This is the middle roof panel over a spraying drone's electronics. Datum: floor level at the aircraft's centre, x right, y to the tail.

It fills an opening in the canopy with these half widths: 97 mm at y = -480, 106 at -355, 113 from -230 to -200, 107 at -45, 83 at 0 and 59 at the rear edge, y = 53. The nose fills the middle ahead of (±65, -427) and (±86, -460).

The skin is flush with the canopy, except that from y = 30 rearward the canopy rises round the panel's end in a scoop, some 10 mm above it at the rear edge. Crown height, then x/z of ridge and shoulder:
- y -475: 638, 64/635, 134/597
- y -405: 681, 66/678, 147/635
- y -335: 711, 67/708, 153/661
- y -265: 731, 68/728, 155/681
- y -172: 745, 71/742, 154/700
- y -79: 754, 74/751, 146/720
- y 14: 756, 75/753, 135/735
- y 107 (behind the panel, for the run of the skin): 750, 72/747, 122/736

A ledge runs under the side and rear edges, 1.9 mm below the skin. It reaches 5 mm in under the panel, and is cut away for 12 mm over each tab. The nose has no ledge. Four canopy tabs with 3.4 mm holes stand at (±91, -345) and (±94, -90), their tops about 12 mm under the skin. No screws may show. Sun, rain, hosing. 1,000 a year.

The panel carries only wind and hands, but lives in the sun, so it is moulded in ASA, which keeps its colour without paint. The wall is 1.7 mm. On a ledge 1.9 mm down, that brings the skin flush with 0.2 mm to spare, and a 0.8 mm seam runs all round. Water that enters the seam at the sides and rear meets the ledge, except over the four tabs, where the ledge is cut away for 12 mm and an open seam would let water drop onto the tab and off it into the bay. So the seam over each tab is filled with neutral-cure silicone for 20 mm, 4 mm past the gap at each end. The side ledges fall forward, toward the gaps, so a bead is also laid across the ledge at both ends of each gap before the panel is screwed down; it keeps water on the ledge from running off there. Panel and canopy come off as one, so the sealant can stay in place.

Along the nose there is no ledge at all, so rain and hose water fall straight through the 0.8 mm seam. A lip on this panel that reached under the nose would keep it from lifting off, so the ledge has to be the nose's. Its designer is asked for one, moulded or glued in, that reaches 5 mm under the panel and lies 2.5 mm below the panel's skin. That leaves 0.8 mm under the 1.7 mm wall, as nose and canopy are mounted apart. Ahead of y = -455 it reaches only 3 mm: beside the nose the panel narrows to under 10 mm, and the canopy's ledge takes 5 of them. Along the nose's straight rear edge the roof rises some 3 mm over a 5 mm ledge, so water on it runs forward, not back into the bay. Along the slanting and side edges, ahead of (±65, -427), the roof falls outward, at the sides by some 1.6 mm over the 3 mm ledge, and water would run off the ledge under the panel. So the designer is also asked for a strip of soft closed-cell foam, 3 mm wide and 1.5 mm thick, glued along the ledge's free edge there. The panel squeezes it to 0.8 mm, and the water runs forward along the seam. This panel needs no change to suit, but until the nose has its ledge and foam, rain and hosing reach the electronics.

To keep the top clean, the screws come from below. Four bosses stand on the canopy's tabs. They are 6.4 mm across at the seat and widen toward the skin, so they leave the mould along the same upward pull as the panel. Their 8.5 mm blind holes suit 2.9 mm tapping screws and stop short of the skin.

The creases along the crown and both ridges stiffen a thin shell more than half a metre long. It is gated on one side edge.

CAD program (build123d, mm):

```python
"""Hood."""

import math
from functools import cache
from build123d import *

SIDES = (1, -1)
WALL = 1.7
CANOPY_FORE = [(-475, 638, 64, 635, 134, 597, 143, 570), (-405, 681, 66, 678, 147, 635, 160, 603), (-335, 711, 67, 708, 153, 661, 170, 626), (-265, 731, 68, 728, 155, 681, 174, 644)]
CANOPY_AFT = [CANOPY_FORE[-1], (-172, 745, 71, 742, 154, 700, 175, 664), (-79, 754, 74, 751, 146, 720, 170, 685), (14, 756, 75, 753, 135, 735, 162, 701), (107, 750, 72, 747, 122, 736, 152, 706)]
SKIRT = [(-372, 622), (-300, 644), (-222, 668), (-85, 711), (45, 729), (100, 729)]  # y, z of the canopy's lower edge
WAIST, CANOPY_END = SKIRT[0][1], SKIRT[-1][0]
HOOD_EDGE = [(65, -426), (87, -460), (87, -480), (96, -480), (105, -355), (112, -230), (112, -200), (106, -45), (82, 0), (58, 52)]
HOOD_SCREWS = [(91, -345), (94, -90)]
Y = Vector(0, 1, 0)
Z = Vector(0, 0, 1)
CUT, KEEP = Mode.SUBTRACT, Mode.INTERSECT


def rod(start, end, d, d_end=None):
    start, end = Vector(start), Vector(end)
    plane, length = Plane(start, z_dir=end - start), (end - start).length
    return Solid.make_cone(d / 2, d_end / 2, length, plane) if d_end else Solid.make_cylinder(d / 2, length, plane)


def prism(outline, plane, start, end):
    """An outline on a plane, drawn out from start to end along the plane's normal."""
    face = Face(Wire.make_polygon([plane.from_local_coords((u, v, start)) for u, v in outline]))
    return Solid.extrude(face, plane.z_dir * (end - start))


def both_halves(half):
    return [*half, *((-x, y) for x, y in reversed(half))]


def grown(outline, by):
    """A closed outline with every side moved outward."""
    turn = math.copysign(1, sum(a[0] * b[1] - a[1] * b[0] for a, b in zip(outline, outline[1:] + outline[:1])))
    moved = []
    for before, here, after in zip(outline[-1:] + outline[:-1], outline, outline[1:] + outline[:1]):
        n, m = ((Vector(b) - Vector(a)).normalized().cross(Z) * turn for a, b in ((before, here), (here, after)))
        moved.append(tuple(Vector(here) + (n + m) * (by / (1 + n.dot(m))))[:2])
    return moved


def canopy_section(row, before, after, inset):
    """One cross section of the canopy, inset square to its skin and closed well below the skirt."""
    line = lambda r: [Vector(0, r[0], r[1]), *(Vector(r[k], r[0], r[k + 1]) for k in (2, 4, 6))]
    here, runs = line(row), [b - a for a, b in zip(line(before), line(after))]
    here.append(here[-1] + (here[-1] - here[-2]) * 1.5)
    here.pop(-2)
    sides = []
    for k in range(3):
        across = (here[k + 1] - here[k]).normalized()
        flat, true = across.cross(Y), across.cross(runs[k] + runs[k + 1]).normalized()
        sides.append((flat, flat.dot(here[k]) - inset / flat.dot(true)))
    half = []
    for (n, a), (m, b) in zip(sides, sides[1:]):
        det = n.X * m.Z - n.Z * m.X
        half.append(((a * m.Z - b * n.Z) / det, (n.X * b - m.X * a) / det))
    (n, a), (m, b) = sides[0], sides[-1]
    skirt = (b - m.Z * here[-1].Z) / m.X
    half += [(skirt, here[-1].Z), (skirt + 4, 450)]
    return Wire.make_polygon([(x, row[0], z) for x, z in [(0, a / n.Z), *both_halves(half)]])


@cache
def canopy_body(inset=0.0):
    """The canopy's dome: two lofts that meet in the crease over the front arms."""
    rows = CANOPY_FORE + CANOPY_AFT[1:]
    wires = [canopy_section(row, rows[max(k - 1, 0)], rows[min(k + 1, len(rows) - 1)], inset) for k, row in enumerate(rows)]
    crease = len(CANOPY_FORE)
    return Solid.make_loft(wires[:crease]).fuse(Solid.make_loft(wires[crease - 1:]))


def canopy_height(x, y, inset=0.0):
    return max(p.Z for p, _ in canopy_body(inset).find_intersection_points(Axis((x, y, 0), Z)))


def above_skirt():
    return prism([(-490, WAIST), *SKIRT, (CANOPY_END, 800), (-490, 800)], Plane.YZ, -250, 250)


def hood_plan(gap=0.0):
    return prism(grown(both_halves(HOOD_EDGE), gap), Plane.XY, 600, 800)


@cache
def hood_seats():
    """Where the hood's bosses stand on the canopy's tabs."""
    return [Vector(s * x, y, round(canopy_height(x, y) - 12)) for s in SIDES for x, y in HOOD_SCREWS]


@cache
def make_hood():
    """The middle panel over the avionics; it is screwed to the canopy from below, and comes off with it."""
    with BuildPart() as hood:
        add(canopy_body())
        add(canopy_body(WALL), mode=CUT)
        add(above_skirt(), mode=KEEP)
        add(hood_plan(), mode=KEEP)
        for seat in hood_seats():  # bosses; the seam over their tabs is filled with sealant
            add(rod(seat, seat + Z * 20, 6.4, 7.1) & canopy_body(WALL / 2))
            add(rod(seat, seat + Z * 8.5, 2.4, 2.2), mode=CUT)
    return hood.part


result = make_hood()
```
